When a centrifuge's lid is released, this piece pushes it up about 7 mm and lets go of the switch that feeds the motor. It slides on an upright ABS post, 7.8 mm square with its top 46 mm over the bench and its centre 57.5 mm in front of the rotor axis, from which a 4.6 mm spring pushes it up with 1.1 N when raised (spring top 54 high) and 2.1 N when pressed. The lid's lip comes down from 44 to 36.9 high, 74 to 76 forward, behind a housing window 6.4 mm wide with its top edge at 46; the switch's lever lies crosswise 46 forward, 47.3 high when free, and must go down about 5 mm. Drips reach it, the latch plate round the post leaves 13 mm of width, and the yearly need is 20,000.

Low friction on an ABS post calls for acetal, and a two-plate mould makes cap, nose and tail in one piece. The cap widens toward its foot by 0.6° a side. If its front and back did so under the nose and the tail too, the steel that shapes them there would be caught by 0.15 mm and 0.27 mm. Below the nose and the tail they therefore lean in by 0.6° toward the foot. Each starts straight below the cap's top edge, which leaves a ledge of 0.18 mm level with the nose's underside and one of 0.06 mm level with the tail's. At the foot this thins the wall to 1.0 mm in front and 0.9 mm behind.

The cap has a square bore, 8.0 mm at its roof and drafted, with 1.5 mm walls and roof. It is about 0.1 mm clear of the post on each side when pressed and 0.2 mm when raised. It is closed on top, so drips run off outside the spring. The lip pushes about 18 mm away from the post's centre, which tends to tilt the cap. It therefore reaches down to 24 mm and keeps 22 mm of guidance even when raised.

The nose is 3.4 mm wide, passes the window and lies under the lip with its top at 44 mm. Behind it the arm rises to 46 mm, where the window's edge stops the upward travel. The tail's underside is at 49.5 mm, about 2 mm above the free lever, so the switch is surely released when the lid is up.

The part in build123d (millimetres):

```python
"""Plunger. A cap that sheds drips off its spring. The nose lies under the lid's lip, the tail over the switch's lever."""

from build123d import *

DRAFT = 1
FINE_DRAFT = 0.6
GUTTER_Y = -76.8
WINDOW_Z = 46
PLUNGER_Y = -57.5
PLUNGER_Z = 24
PLUNGER_ROOF = 54
PLUNGER_WALL = 1.5
NOSE_W, NOSE_Y, NOSE_Z, NOSE_TOP, TAIL_Y, TAIL_Z = 3.4, GUTTER_Y + 0.8, 38, 44, -42, 49.5
TOWER_W = 7.8


def tower(gap, top, foot):
    """The base's square post for the plunger or, with a gap, a face of the plunger's cap."""
    with BuildPart() as form:
        with BuildSketch(Plane.XY.offset(top)), Locations((0, PLUNGER_Y)):
            RectangleRounded(TOWER_W + 2 * gap, TOWER_W + 2 * gap, 1.5 + gap)
        extrude(amount=top - foot, dir=(0, 0, -1), taper=-FINE_DRAFT)
    return form.part


front, back, top = PLUNGER_Y - TOWER_W / 2, PLUNGER_Y + TOWER_W / 2, PLUNGER_ROOF + PLUNGER_WALL
with BuildPart() as plunger:
    with BuildSketch(Plane.YZ):
        Polygon((NOSE_Y, NOSE_Z), (front, NOSE_Z), (front, WINDOW_Z), (NOSE_Y + 3.6, WINDOW_Z), (NOSE_Y + 3.2, NOSE_TOP), (NOSE_Y + 0.1, NOSE_TOP), align=None)
        Polygon((back, TAIL_Z), (TAIL_Y, TAIL_Z), (TAIL_Y - 0.1, TAIL_Z + 2), (back, PLUNGER_ROOF), align=None)
    extrude(amount=NOSE_W, both=True)
    with BuildSketch(Plane.XY.offset(NOSE_Z)), Locations((0, PLUNGER_Y)):
        Rectangle(NOSE_W, 50)
    extrude(amount=top - NOSE_Z, taper=DRAFT, mode=Mode.INTERSECT)
    add(tower(0.1 + PLUNGER_WALL, top, PLUNGER_Z))
    # Under the nose and the tail the mould's steel leaves downward, so there the cap leans in toward its foot
    for side, z in ((-1, NOSE_Z), (1, TAIL_Z)):
        with BuildSketch(Plane.XY.offset(z)), Locations((0, PLUNGER_Y + side * (TOWER_W / 2 + 0.1 + PLUNGER_WALL + 10))):
            Rectangle(20, 20)
        extrude(amount=z - PLUNGER_Z + 1, dir=(0, 0, -1), taper=-FINE_DRAFT, mode=Mode.SUBTRACT)
    add(tower(0.1, PLUNGER_ROOF, PLUNGER_Z), mode=Mode.SUBTRACT)

result = plunger.part
```
